Under an underwater vehicle's belly hangs a soft sonar dome, 112 mm in diameter, that must not touch the ramp or stones. Two crossed bars guard it, and this is the one nearer the dome. Both are fixed in a stainless ring, 4 mm thick, with 10.2 mm holes on a 146 mm circle; this bar uses two opposite holes. Measured down from the ring's upper face, the dome's tip lies at 103 mm. The other bar crosses at right angles below it, with its inner side at 137 mm, and the two should support each other there. Expect scrapes, sea water and sound that has to pass. Six a year.

The guard should stop stones yet hide little of the dome, so it is a plain round bar: 316 stainless, 10 mm, which matches the ring and welds to it.

One bend makes it. Two straight legs of 58 mm run into a half circle of 73 mm centre-line radius, half the ring's hole circle, so the legs stand square in their holes. The outer fibre stretches 5 / 73 = 7%, which annealed 316 takes cold. The cut length is 2 x 58 + pi x 73 = 345 mm.

The ends stop 1 mm below the ring's upper face and leave a recess for the weld. The bar's underside then comes to 137 mm, where it touches the crossing bar and is welded to it. Its inner side passes 24 mm below the dome's tip, and the legs stand 12 mm off the dome's side.

CAD program (FreeCAD, mm):

```python
"""Inner hoop. Origin midway between the ends of its legs, 1 mm below the ring's upper face; z points up."""

import FreeCAD as App
import Part
from FreeCAD import Vector

UNIT_FLANGE_T = 10
HOOP_D = 10
HOOP_R = 73
HOOP_DEEP = 152
HOOP_LEG = HOOP_DEEP - UNIT_FLANGE_T - 1 - HOOP_R
leg = HOOP_LEG - HOOP_D

left = Part.makeCylinder(HOOP_D / 2, leg, Vector(-HOOP_R, 0, -leg))
right = Part.makeCylinder(HOOP_D / 2, leg, Vector(HOOP_R, 0, -leg))

section = Part.Face(Part.Wire(Part.makeCircle(HOOP_D / 2, Vector(-HOOP_R, 0, -leg))))
bend = section.revolve(Vector(0, 0, -leg), Vector(0, -1, 0), 180)

bent = bend.multiFuse([left, right]).removeSplitter()

result = bent
Part.show(result)
```
